- Soft hand grip for the steel handle of toenail nippers. Each tool has two, on mirrored handles: 200,000 a year.
- Datum: the tool's pivot, y toward the tips, z = 0 at mid-thickness.
- The handle is two prongs on an arc of R 103.3 about (-78.5, -73), open at the tail, with a 2 mm slot between them. Each spans z = 1 to 4.5 or its mirror.
- At their outer faces the prongs are 3.4 mm wide at 23.5 degrees and 2.9 mm at the tail, -9.4 degrees. Their flanks widen toward z = 0 at 5 degrees a side.
- The slot ends round, 2.2 mm wide, at 21.5 degrees. A 4 mm hole crosses it radially at -6.5 degrees.
- At 23.5 degrees the steel neck steps out to 4 mm beyond the arc. The root of the step is rounded, by up to 0.95 mm at z = 0.
- A hand squeezes with up to 300 N, and may pull toward the tail with wet fingers.
- The handles are polished and riveted before the grips go on. Alcohol wipes.

Since the steel is finished first, the grip has to slide on from the tail and lock without glue. I mould it in TPE, about Shore A 70, as an H section: a 2 mm web fills the slot, and a pad lies on each side of the prongs.

The outer pad starts level with the neck, 4 mm beyond the arc, and swells to 5.6 mm under the thumb. The inner pad reaches 2.9 mm. A 12 mm high block closes the tail and stops the grip against the prongs.

Near the tail, a barb 0.7 mm high snaps into the cross hole, with a 14 degree ramp in front and a steep back. The channel walls follow the prongs' draft and lean in further, so the lips pinch by 0.15 mm a side. That undercuts the channels by nearly 0.5 mm, so two side cores must draw before the lips can spring off.

The shape is symmetrical about z = 0. Turned over, it fits the mirrored handle, so one mould makes both.

CAD program (FreeCAD, mm):

```python
"""Grip. H section with an end block, about the lever's origin. Turned over, it fits the other handle."""

import FreeCAD as App
import Part
from FreeCAD import Vector
from math import cos, radians, sin, tan

THICK = 9
HALF = THICK / 2
HEAD = 6  # a reach past the pads, for the shapes that form the web
DRAFT = 5  # of the forging
BOW_CENTRE, BOW_R = (-78.5, -73), 103.3
BOW_FROM, BOW_TO = 23.5, -9.4  # angles of the neck's step and of the tail
STRIP_NECK, STRIP_TAIL = 3.4, 2.9  # the edge of a prong, bright between the pads
BOW_DRAFT = HALF * tan(radians(DRAFT))
SLOT = 2
SLOT_END_AT = 21.5
LOCK_AT, LOCK_D = -6.5, 4  # cross hole near the tail, for the barb of the grip


def on_bow(angle, out=0.0):
    """The point at that angle of the bow, so far outside its centre line."""
    x, y = BOW_CENTRE
    return Vector(x + (BOW_R + out) * cos(radians(angle)), y + (BOW_R + out) * sin(radians(angle)), 0)


def along_strip(side, start, end, wider=0.0):
    """Three points of the strip's outer (1) or inner (-1) side between two angles, or so far beside it."""
    taper = (STRIP_NECK - STRIP_TAIL) / (BOW_FROM - BOW_TO)
    return [on_bow(angle, side * ((STRIP_TAIL + taper * (angle - BOW_TO)) / 2 + wider)) for angle in (start, (start + end) / 2, end)]


def across_bow(angle):
    """The directions of a cross hole: toward the neck, and outward."""
    c, s = cos(radians(angle)), sin(radians(angle))
    return Vector(-s, c, 0), Vector(c, s, 0)


NECK_STEP = 4
OUTER_PAD = [(BOW_FROM, 4), (20, 4.5), (17.5, 5.3), (15, 5.6), (7.5, 5.2), (-1.5, 4.4), (BOW_TO - 1, 3.7)]  # angle on the bow, reach
INNER_PAD = 2.9
OUTER_ROUND, INNER_ROUND = 2.2, 1
PINCH = 0.15  # of each pad on the prong, at its lip; it fades toward the web
LOCK_RAMP = 14  # lead-in of the barb on the web
MOUTH = 1  # degrees over which the channels flare, clear of the root of the neck's step
TAIL = -96.5
BLOCK = [on_bow(BOW_TO, -3.6), Vector(20.2, TAIL, 0), Vector(26.4, TAIL, 0), on_bow(BOW_TO, 3.9)]
BLOCK_HALF = 6  # half its height
BLOCK_SHOULDER, BLOCK_ROUND, BLOCK_DRAFT = 3.2, 1, 1.5


def polygon(corners):
    return Part.Face(Part.makePolygon(corners + corners[:1]))


def slot():
    """Between the prongs, as far as the middle of its end hole."""
    corners = [on_bow(SLOT_END_AT, -HEAD), on_bow(BOW_TO - 1, -HEAD), on_bow(BOW_TO - 1, 2 * HEAD), on_bow(SLOT_END_AT, 2 * HEAD)]
    return polygon(corners).extrude(Vector(0, 0, SLOT)).translated(Vector(0, 0, -SLOT / 2))


def channels():
    """The room for the upper prong in a grip. Its walls follow their draft and lean in a little more, so the lips close on the steel."""
    sections = []
    for z, wider in ((0, BOW_DRAFT + PINCH * SLOT / (THICK - SLOT)), (HALF, -PINCH)):
        inner = along_strip(-1, BOW_TO, BOW_FROM + 1, wider)
        outer = along_strip(1, BOW_TO, BOW_FROM - MOUTH, wider)
        step = on_bow(BOW_FROM + MOUTH, NECK_STEP)
        section = Part.Wire([
            Part.LineSegment(inner[0], outer[0]).toShape(),
            Part.Arc(outer[0], outer[1], outer[2]).toShape(),
            Part.LineSegment(outer[2], step).toShape(),
            Part.LineSegment(step, inner[2]).toShape(),
            Part.Arc(inner[2], inner[1], inner[0]).toShape(),
        ])
        sections.append(section.translated(Vector(0, 0, z)))
    room = Part.makeLoft(sections, True)

    # round nose of the web
    neck, outward = across_bow(SLOT_END_AT)
    nose = Part.makeCylinder(SLOT / 2, 2 * HEAD, on_bow(SLOT_END_AT, HEAD), -outward)

    # barb of the web: a long ramp in front, and a steep back in the cross hole
    back = SLOT / 2 + LOCK_D * tan(radians(LOCK_RAMP))
    neck, outward = across_bow(LOCK_AT)
    start = on_bow(LOCK_AT, -HEAD)
    profile = [(LOCK_D / 2, SLOT / 2), (-LOCK_D / 2, back), (-LOCK_D / 2, -back), (LOCK_D / 2, -SLOT / 2)]
    barb = polygon([start + neck * x + Vector(0, 0, z) for x, z in profile]).extrude(outward * (2 * HEAD))
    barb = barb.common(Part.makeCylinder(LOCK_D / 2, 2 * HEAD, start, outward))
    return room.cut(slot()).cut(nose).cut(barb)  # less the web


def behind_side(start, end, low, high):
    """The room behind a drafted side of the block, between two heights and well past its other sides."""
    reach = 2 * HEAD
    along = (end - start).normalize()
    outward = along.cross(Vector(0, 0, 1))
    lean = tan(radians(BLOCK_DRAFT))
    profile = [(-low * lean, low), (-high * lean, high), (-reach, high), (-reach, low)]
    corner = start - along * reach
    return polygon([corner + outward * out + Vector(0, 0, z) for out, z in profile]).extrude(along * (3 * reach))


def end_block():
    """The upper half of the block."""
    block = behind_side(BLOCK[2], BLOCK[3], 0, BLOCK_HALF)
    top_edges = [edge for edge in block.Edges if edge.CenterOfMass.z > BLOCK_HALF - 0.01]
    block = block.makeFillet(BLOCK_SHOULDER, [max(top_edges, key=lambda edge: edge.CenterOfMass.x)])
    for start, end in ((BLOCK[0], BLOCK[1]), (BLOCK[1], BLOCK[2]), (BLOCK[3], BLOCK[0])):
        block = block.common(behind_side(start, end, -1, BLOCK_HALF + 1))
    block = block.Solids[0]

    faces = [
        min(block.Faces, key=lambda face: face.CenterOfMass.y),
        max(block.Faces, key=lambda face: face.CenterOfMass.y),
        min(block.Faces, key=lambda face: face.CenterOfMass.x),
    ]
    edges = [
        edge
        for edge in block.Edges
        if edge.CenterOfMass.z > 1 and any(edge.isSame(other) for face in faces for other in face.Edges)
    ]
    return block.makeFillet(BLOCK_ROUND, edges)


outer = [on_bow(angle, out) for angle, out in OUTER_PAD]
inner = [on_bow(angle, -INNER_PAD) for angle, _ in OUTER_PAD[::3]]

spline = Part.BSplineCurve()
spline.interpolate(outer)
outline = Part.Wire([
    spline.toShape(),
    Part.LineSegment(outer[-1], inner[2]).toShape(),
    Part.Arc(inner[2], inner[1], inner[0]).toShape(),
    Part.LineSegment(inner[0], outer[0]).toShape(),
])

# upper half of the grip
upper = Part.Face(outline).extrude(Vector(0, 0, HALF))
upper = upper.makeFillet(
    OUTER_ROUND,
    [edge for edge in upper.Edges if isinstance(edge.Curve, Part.BSplineCurve) and edge.CenterOfMass.z > 1],
)
upper = upper.makeFillet(
    INNER_ROUND,
    [
        edge
        for edge in upper.Edges
        if isinstance(edge.Curve, Part.Circle) and edge.Curve.Radius > BOW_R / 2 and edge.CenterOfMass.z > 1
    ],
)
upper = upper.fuse(end_block()).cut(channels())

result = upper.fuse(upper.mirror(Vector(0, 0, 0), Vector(0, 0, 1))).removeSplitter()
Part.show(result)
```
